Wanted: a conductor from a circuit board on one side of a narrow case to a wire clamp on the other side. The datum is a cover's seam and the case's middle.

- The board's face is 4.1 mm left of the middle; it is 1.6 mm thick. Its slot, 3.7 x 1.8 mm with round ends, runs inward and is centred 13.5 mm inward of the seam.
- The clamp's axis is 4 mm right and 4.1 mm outward. Its cage is 5 mm long and 3.9 mm wide inside, and takes 1.5 mm of thickness.
- The cover's window in front of the clamp is 3.6 mm wide.
- Metal of the other pole reaches 0.5 mm left of the middle and 7.7 mm inward. Keep 3 mm of air.
- 16 A continuous; squeezed with about 1,070 N at the clamp.
- Soldered without a fixture. 300,000 a year.

Crossing the case near the clamp would run into the other pole, so this conductor crosses further in and then turns outward, in an L. It is one flat blank of hard-rolled brass C260, 1.5 mm thick, tinned for soldering.

The crossing bar is 4.4 mm wide and starts 11.3 mm inward, which leaves 3.6 mm to the other pole. The arm is 3 mm wide, centred on the clamp, and its inner edge keeps the full 3 mm. It passes the 3.6 mm window and ends with the cage, 6.6 mm outward of the seam.

Pin and arm both have 3 x 1.5 = 4.5 mm², or 3.6 A/mm² at 16 A. Under a screw tip 2.5 mm across, the pressure is about 220 MPa, which hard-rolled brass bears.

Shoulders of 0.7 mm on both sides of the pin rest on the board. The pin's corners bite into the slot's round ends, so it stands square while it is soldered. Free corners have a radius of 0.6 mm.

CAD program (build123d, mm):

```python
"""Long tongue."""

from build123d import *

PLAY = 0.1
POLE_PITCH = 8
SCREW_Z = 4.1
CAGE_L = 5
TONGUE_W, TONGUE_T, TONGUE_R = 3, 1.5, 0.6
PIN_W, PIN_OUT, SHOULDER, SHORT_PIN, LONG_PIN, AIR_GAP = 3, 1.2, 0.7, -5.5, -13.5, 3
MAIN_T = 1.6
MAIN_TOP = -4.1
MAIN_INSET = 2.5


def tongue_outline(long):
    """Corners (x, y, radius) of a tongue: x to the right from the case's middle, y outward from the cover's seam."""
    pin, tip, toe = LONG_PIN if long else SHORT_PIN, SCREW_Z + CAGE_L / 2, MAIN_TOP - MAIN_T - PIN_OUT
    inner, outer, heel = (POLE_PITCH - TONGUE_W) / 2, (POLE_PITCH + TONGUE_W) / 2, pin - PIN_W / 2 - SHOULDER
    foot = [(MAIN_TOP, pin + PIN_W / 2, 0), (toe, pin + PIN_W / 2, TONGUE_R), (toe, pin - PIN_W / 2, TONGUE_R),
            (MAIN_TOP, pin - PIN_W / 2, 0), (MAIN_TOP, heel, 0)]
    if long:
        knee = pin + PIN_W / 2 + SHOULDER
        rest = [(outer, heel), (outer, tip), (inner, tip), (inner, knee)]
        return foot + [(x, y, TONGUE_R) for x, y in rest] + [(MAIN_TOP, knee, 0)]
    back, board_edge = inner - AIR_GAP, 2 * PLAY - MAIN_INSET
    rest = [(back, heel), (back, -0.3), (-inner, -0.3), (-inner, tip), (-outer, tip), (-outer, board_edge)]
    return foot + [(x, y, TONGUE_R if y != -0.3 else TONGUE_R / 2) for x, y in rest] + [(MAIN_TOP, board_edge, 0)]


corners = tongue_outline(long=True)

with BuildPart() as piece:
    with BuildSketch() as flat:
        Polygon(*[c[:2] for c in corners], align=None)
        for x, y, radius in corners:
            if radius:
                fillet(flat.vertices().sort_by_distance((x, y, 0))[0], radius)
    extrude(amount=TONGUE_T / 2, both=True)

result = piece.part
```
